Please design the ring that is shrunk on a motor shaft and runs inside a set of 13 rollers.

The shaft seat is 50 mm m5 with an R2 fillet and a shoulder 61 mm across; the ring is 27 mm wide. The rollers are 17 mm long and centred on the ring's middle, with 0.02 mm of play either way. Pressed outward, they leave a 65 mm circle inside them. We want 0.065 mm of diametral clearance there before fitting.

The shaft grows with heat, so the ring must travel at least 1.5 mm either way with the rollers fully supported. It is also pushed in from either side at assembly, when some rollers hang 0.55 mm inward and must be lifted. Radial load reaches 112 kN at rest, with 43 kN on one roller; the shaft turns at up to 6,000 r/min in oil, under far less load. Yearly need: 20,000.

Because the ring has to slide under the rollers, it is a plain sleeve with no flange. It is 100Cr6, turned from annealed tube, hardened, then ground on its faces, bore and raceway to carry the line contacts.

The raceway is 65 - 0.065 = 64.935 mm, which leaves a 7.5 mm wall over the shaft. At each end a 3 mm lead-in falls to 62.8 mm. That is 1.07 mm below the raceway, enough to get under a roller hanging 0.55 mm. The straight part is 21 mm long, so the ring can move 1.98 mm either way under 17 mm rollers. A gentler taper would be longer and take from that travel.

The bore corners reach 2.8 mm and clear the R2 fillet. The flat face from 55.6 mm outward bears on the shaft's shoulder.

The part in FreeCAD (millimetres):

```python
"""Inner ring. Flangeless sleeve with a lead-in at each end; origin in the bearing's middle."""

import math

import FreeCAD as App
import Part
from FreeCAD import Vector

BORE = 50  # ISO 15, for a k5 or m5 shaft
WIDTH = 27  # ISO 15
PITCH_D = 81
ROLLER_D = 16
RADIAL_PLAY = 0.065  # middle of ISO 5753 class C3, held by matching rings and rollers
INNER_RACE_D = PITCH_D - ROLLER_D - RADIAL_PLAY
INNER_FACE_D = 62.8
INNER_CORNER, INNER_CORNER_R = 2.8, 12
LEAD_IN_L = 3

bore, race, face = BORE / 2, INNER_RACE_D / 2, WIDTH / 2

# Middle of the corner arc, measured in from the sharp corner along both axes
sagitta = INNER_CORNER_R - math.sqrt(INNER_CORNER_R**2 - INNER_CORNER**2 / 2)
arc_mid = INNER_CORNER / 2 - sagitta / math.sqrt(2)

top_corner = Part.Arc(
    Vector(bore, 0, face - INNER_CORNER),
    Vector(bore + arc_mid, 0, face - arc_mid),
    Vector(bore + INNER_CORNER, 0, face),
).toShape()
outside = Part.makePolygon([
    Vector(bore + INNER_CORNER, 0, face),
    Vector(INNER_FACE_D / 2, 0, face),
    Vector(race, 0, face - LEAD_IN_L),
    Vector(race, 0, LEAD_IN_L - face),
    Vector(INNER_FACE_D / 2, 0, -face),
    Vector(bore + INNER_CORNER, 0, -face),
])
bottom_corner = Part.Arc(
    Vector(bore + INNER_CORNER, 0, -face),
    Vector(bore + arc_mid, 0, arc_mid - face),
    Vector(bore, 0, INNER_CORNER - face),
).toShape()
bore_line = Part.makeLine(
    Vector(bore, 0, INNER_CORNER - face), Vector(bore, 0, face - INNER_CORNER)
)

profile = Part.Wire([top_corner, *outside.Edges, bottom_corner, bore_line])
result = Part.Face(profile).revolve(Vector(0, 0, 0), Vector(0, 0, 1), 360)
Part.show(result)
```
